Round centre of a toy robot's ear, purely for looks, but within reach of a child's fingers and teeth. Heights in mm run outward along the ear's axis from the seat of the ear in the head.
- It shows through a trim ring whose hole is 23.3 across from 4.3 to 6.2. The ring's front is at 6.5.
- Behind the hole the ring widens to 26.6 or more. The head's wall closes this space at about −0.3.
- It is put in from the inside before the ear goes into the head.
- It should stand 4 to 5 proud of the ring, with a soft edge, in the accent colour.
- A pull of 70 N must not bring it out.
- 100,000 a year, assembled without glue or welding.

The ring and the head's wall can hold the cap between them, so it needs no fastener. A flange 26.2 mm across sits behind the 23.3 mm hole and overlaps it by more than 1 mm all round. The flange is hollow and joins the visible part over a height of 2 mm, where 70 N put only 70 / (π × 23 × 2) = 0.5 MPa of shear on it. About 0.1 mm is free in front of it and 0.2 mm behind.

The visible part is 23 mm across, which leaves 0.15 mm to the ring. It ends at 11 mm, 4.5 proud, with a slight dome and an edge rounded to 2.5 mm.

The cap is a hollow ABS moulding with walls of 1.5 to 1.9 mm, a little more at the rounded edge and where the flange joins. The inside widens behind the flange so that the wall stays even there too; a solid button would sink in the middle of its show face. It has no undercut, and a plain two-part mould makes it. The face is then sprayed.

The part in FreeCAD (millimetres):

```python
"""Ear cap."""

import math

import FreeCAD as App
import Part
from FreeCAD import Vector

EAR_CAP_R = 11.5
EAR_CAP_TOP = 11
RIM_FILLET = 2.5

top = Vector(0, 0, EAR_CAP_TOP)
rim = Vector(EAR_CAP_R - 0.1, 0, EAR_CAP_TOP - 1)
side = Vector(EAR_CAP_R, 0, 4.2)

# The dome is an arc from the top to the rim, level at the top
drop = top.z - rim.z
dome_r = (rim.x**2 + drop**2) / (2 * drop)
dome_center = Vector(0, 0, EAR_CAP_TOP - dome_r)

# Rim fillet, tangent to the side line and the dome
along = (rim - side).normalize()
inward = Vector(-along.z, 0, along.x)
start = side + inward * RIM_FILLET
offset = start - dome_center
b = offset.dot(along)
t = -b + math.sqrt(b**2 - offset.dot(offset) + (dome_r - RIM_FILLET) ** 2)
fillet_center = start + along * t
outward = (fillet_center - dome_center).normalize()
fillet_start = fillet_center - inward * RIM_FILLET
fillet_mid = fillet_center + (outward - inward).normalize() * RIM_FILLET
fillet_end = dome_center + outward * dome_r
dome_mid = dome_center + (outward + Vector(0, 0, 1)).normalize() * dome_r

points = [
    top,
    Vector(0, 0, EAR_CAP_TOP - 1.7),
    Vector(EAR_CAP_R - 3, 0, EAR_CAP_TOP - 2.3),
    Vector(EAR_CAP_R - 1.6, 0, EAR_CAP_TOP - 3.7),
    Vector(EAR_CAP_R - 1.5, 0, 2.8),
    Vector(EAR_CAP_R - 0.1, 0, 2.2),
    Vector(EAR_CAP_R, 0, -0.1),
    Vector(13.1, 0, -0.1),
    Vector(12.9, 0, 4.2),
    side,
    fillet_start,
]
edges = [Part.LineSegment(p, q).toShape() for p, q in zip(points, points[1:])]
edges.append(Part.Arc(fillet_start, fillet_mid, fillet_end).toShape())
edges.append(Part.Arc(fillet_end, dome_mid, top).toShape())

profile = Part.Face(Part.Wire(edges))
result = profile.revolve(Vector(0, 0, 0), Vector(0, 0, 1), 360)
Part.show(result)
```
